This wheel drives a carrier's rubber track, whose pitch is 72 mm and which passes twelve pitches to a turn. The track's inner face runs 123 mm from the axis and its cords at 137.5 mm; it has openings 35 mm long and 25 wide, with steel-backed bridges between them, and guide horns 26 mm apart. The wheel is bolted to a hub with a 59.95 mm spigot and six M8 threads on an 80 mm circle in a 98 mm flange. Peak torque is 550 N m in either direction, with mud and sand between the teeth, and 80 wheels are made in a year.

Twelve pitches to a turn mean twelve teeth, the same on both flanks because the drive reverses. A bridge is 37 mm long at the cords' level and shorter at the inner face as the track bends, so the seats between the teeth are laid out 35 mm wide, with their corners rounded by 8 mm. The flanks open at 28°, which lets the bridges roll in and pushes mud out.

The teeth reach a radius of 141 mm. If one took the whole 4 kN at its tip, its root would see 4 kN x 18 mm / 3,000 mm³ = 24 MPa. Abrasion decides the material, then, not strength: 450 HB wear plate, 20 mm thick, with 3 mm to the horns at each side.

The outline and six windows are laser cut, which suits twelve identical teeth without a gear cutter. The spokes stand in line with the bolts. The 60 mm bore is machined, because it centres the wheel, and so are the bolt holes.

CAD program (CadQuery, mm):

```python
"""Sprocket."""

import math
import cadquery as cq

CHAMFER = 0.5
CLEAR = {3: 3.4, 4: 4.5, 6: 6.6, 8: 9, 10: 11, 16: 17.5}  # clearance holes
TEETH = 12
LAND_R = 123
WHEEL_T = 20
TIP_R = 141
HUB_D = 60
HUB_FLANGE_D = 98
HUB_PCD = 80
HUB_BOLTS = 6


root, flank = 17.5, math.tan(math.radians(28))  # half the seat of a track insert
reach = TIP_R + 5 - LAND_R
notch = (
    cq.Workplane("XY")
    .polyline([(0, -root), (reach, -root - reach * flank), (reach, root + reach * flank), (0, root)])
    .close()
    .extrude(WHEEL_T, both=True)
    .val()
)
notches = (
    cq.Workplane("XY")
    .polarArray(LAND_R, 180 / TEETH, 360, TEETH)
    .eachpoint(lambda loc: notch.moved(loc))
)
sprocket = (
    cq.Workplane("XY")
    .cylinder(WHEEL_T, TIP_R)
    .cut(notches)
    .edges("|Z")
    .filter(lambda e: math.hypot(e.Center().x, e.Center().y) < TIP_R - 1)
    .fillet(8)
)

# The six windows, the bolt holes and the bore.
rim_r = LAND_R - 17
windows = (
    cq.Workplane("XY")
    .cylinder(WHEEL_T, rim_r)
    .cut(cq.Workplane("XY").cylinder(WHEEL_T, HUB_FLANGE_D / 2 + 3))
)
spoke = cq.Workplane("XY").box(2 * TIP_R, 16, WHEEL_T)
for i in range(HUB_BOLTS // 2):
    windows = windows.cut(spoke.rotate((0, 0, 0), (0, 0, 1), i * 360 / HUB_BOLTS))

sprocket = (
    sprocket.cut(windows)
    .edges("|Z")
    .filter(lambda e: math.hypot(e.Center().x, e.Center().y) < rim_r + 1)
    .fillet(9)
    .faces(">Z")
    .workplane(origin=(0, 0, 0))
    .hole(HUB_D)
    .polarArray(HUB_PCD / 2, 0, 360, HUB_BOLTS)
    .hole(CLEAR[8])
)

result = (
    sprocket.faces("<Z")
    .edges("%CIRCLE")
    .filter(lambda e: abs(e.radius() - HUB_D / 2) < 0.001)
    .chamfer(CHAMFER)
)
```
